A press head swings on this upright column and pulls on it with 14.1 kN, upward, 292 mm in front of its axis, for 500,000 pressings. Measured from its lower end, the first 101 mm sit in an 80 mm bore; a stop collar is held by two dog-point screws with 7 mm dogs, 227.5 mm up and 15° either side of the sideways direction; an 80 mm hub turns between 246 and 398 mm; and a cap's underside lies at 398.2 mm, over a 1.2 mm shim. Washer and cap are each held by four M8 screws on a 33.5 mm radius, and the washer also by a 4 mm dowel on that radius. An 8.2 mm flex and a 3.8 mm lead must pass from end to end. The yearly need is 300.

Bending governs: 14.1 kN x 292 mm = 4.1 kNm. I use thick C45 tube, turned to 79.94 mm for 0.06 mm of play in the 80 mm bores, with a 54 mm bore for the cables. Its section modulus is 39,700 mm³, so it sees 104 MPa in bending and 5 MPa in tension.

The outside is one plain diameter. A shoulder would put a notch in the stretch that bends, and the load repeats 500,000 times. The collar's dog holes are only 4.5 mm deep and lie near the neutral axis.

The 13 mm wall also has to hold the end screws: an M8 thread on the 33.5 mm radius leaves about 2.5 mm each side. The length is 397 mm, which puts the shim's top at 398.2 mm. Both ends have a lead-in for assembly, and a black finish protects the steel without changing the fit.

The model, in FreeCAD:

```python
"""Column."""

import math
import FreeCAD as App
import Part
from FreeCAD import Vector

G18 = 9.728  # G1/8 pipe thread, ISO 228
PITCH = {3: 0.5, 4: 0.7, 5: 0.8, 6: 1, 8: 1.25, 10: 1.5, 12: 1.75, G18: 0.907}
DOWEL_TIGHT = 0.02  # dowel holes are reamed so much under size
RING_Z = 42
COLUMN_D = 80
COLUMN_BORE = 54
COLUMN_PLAY = 0.06
COLUMN_THREAD = 20
COLUMN_SCREW_R = 33.5
DOWEL_D = 4
DOWEL_IN = 10
HUB_Z = 288
HUB_TOP = 440
COLLAR_H = 35
END_FLOAT, SHIM_T = 0.2, 1.2  # the shim is picked in steps of 0.1 to give this float
SET_SCREW_ANGLES = (-15, 15)
DOG_HOLE = 7.1
DOG_IN = 4.5

UP = Vector(0, 0, 1)
DOWN = Vector(0, 0, -1)


def polar(r, degrees):
    return r * math.cos(math.radians(degrees)), r * math.sin(math.radians(degrees))


def tap_drill(d):
    return round(d - PITCH[d], 1)


COLUMN_SCREWS = [polar(COLUMN_SCREW_R, 45 + 90 * i) for i in range(4)]
COLUMN_DOWEL = (COLUMN_SCREW_R, 0)
DOG_Z = HUB_Z - COLLAR_H - RING_Z + COLLAR_H / 2 - 1


def drilled(d, depth, start, direction):
    """A blind hole that ends in the drill's point."""
    hole = Part.makeCylinder(d / 2, depth, start, direction)
    point = Part.makeCone(d / 2, 0, 0.3 * d, start + direction * depth, direction)
    return hole.fuse(point)


def tapped(d, depth, start, direction):
    """A blind thread, drilled three pitches deeper."""
    thread = Part.makeCylinder(d / 2, depth, start, direction)
    return thread.fuse(drilled(tap_drill(d), 3 * PITCH[d], start + direction * depth, direction))


def turned_bar(d, length):
    """The outside of a turned tube, with a lead-in at each end."""
    bottom = Part.makeCone(d / 2 - 1, d / 2, 2)
    middle = Part.makeCylinder(d / 2, length - 4, Vector(0, 0, 2))
    top = Part.makeCone(d / 2, d / 2 - 1, 2, Vector(0, 0, length - 2))
    return bottom.multiFuse([middle, top])


COLUMN_L = HUB_TOP + END_FLOAT - SHIM_T - RING_Z

# hollow, for the wires
column = turned_bar(COLUMN_D - COLUMN_PLAY, COLUMN_L)
column = column.cut(Part.makeCylinder(COLUMN_BORE / 2, COLUMN_L))

column = column.cut(drilled(DOWEL_D - DOWEL_TIGHT, DOWEL_IN + 1, Vector(*COLUMN_DOWEL, 0), UP))

for x, y in COLUMN_SCREWS:
    column = column.cut(tapped(8, COLUMN_THREAD, Vector(x, y, COLUMN_L), DOWN))
    column = column.cut(tapped(8, COLUMN_THREAD, Vector(x, y, 0), UP))

for a in SET_SCREW_ANGLES:
    start = Vector(*polar(COLUMN_D / 2, a), DOG_Z)
    inward = Vector(*polar(-1, a), 0)
    column = column.cut(drilled(DOG_HOLE, DOG_IN, start, inward))

result = column
Part.show(result)
```
